A rubber buffer 23.8 mm across sits on a hoist's 5 mm wire rope and needs a firm seat below it that can be fitted when both rope ends are already fast. Two equal pieces, so 400 a year, form this seat round the rope, which is the datum, and must not slip when the buffer is driven against the hoist with up to 1,570 N. A coiled cable with a clear bore of 94 mm hangs round the rope and moves past, so nothing may catch it.

The seat has to go on from the side, so it is a round clamp in two halves. I make both halves alike: each seats one M5 screw and holds the other's thread.

The grip comes from friction. With 5 kN in each screw, the halves squeeze the rope with 10 kN, and at a coefficient of 0.15 on two sides they hold 3 kN, about twice the knock. A 1 mm gap between the halves makes sure that they close on the rope and not on each other.

The collar is 30 mm across, wider than the buffer, and 20 mm high. The screws sit 7.5 mm from the rope's axis, in counterbores that sink their heads within the round, and the outer edges have 1 mm chamfers, so the cable slides past.

Type 303 stainless turns and taps easily and needs no coating. The round is turned, counterbored, then milled down to a half.

The part in CadQuery (millimetres):

```python
"""Collar. One half: it seats one screw, and takes the other's thread."""

import cadquery as cq

CLEAR = {2: 2.4, 3: 3.4, 4: 4.5, 5: 5.5, 6: 6.6, 8: 9}  # ISO 273 clearance holes

ROPE = 5
COLLAR, COLLAR_GAP, COLLAR_SCREW_X, COLLAR_SEAT, COLLAR_RECESS = (30, 20), 1, -7.5, 4, 9  # two like halves
COLLAR_SCREW = cq.Workplane("XZ", origin=(COLLAR_SCREW_X, -COLLAR_SEAT, COLLAR[1] / 2))
COLLAR_THREAD = cq.Workplane("XZ", origin=(-COLLAR_SCREW_X, -COLLAR_GAP / 2, COLLAR[1] / 2))

half = (
    cq.Workplane("XZ", origin=(0, -COLLAR_GAP / 2, 0))
    .rect(2 * COLLAR[0], 3 * COLLAR[1])
    .extrude(COLLAR[0])
)

collar = (
    cq.Workplane("XY")
    .circle(COLLAR[0] / 2)
    .extrude(COLLAR[1])
    .edges("%CIRCLE")
    .chamfer(1)
    .cut(cq.Workplane("XY").circle(ROPE / 2).extrude(COLLAR[1]))
    .intersect(half)
    .cut(COLLAR_SCREW.circle(COLLAR_RECESS / 2).extrude(COLLAR[0]))
    .cut(COLLAR_SCREW.circle(CLEAR[5] / 2).extrude(-COLLAR_SEAT))
    .cut(COLLAR_THREAD.circle(5 / 2).extrude(COLLAR[0]))
)

result = collar
```
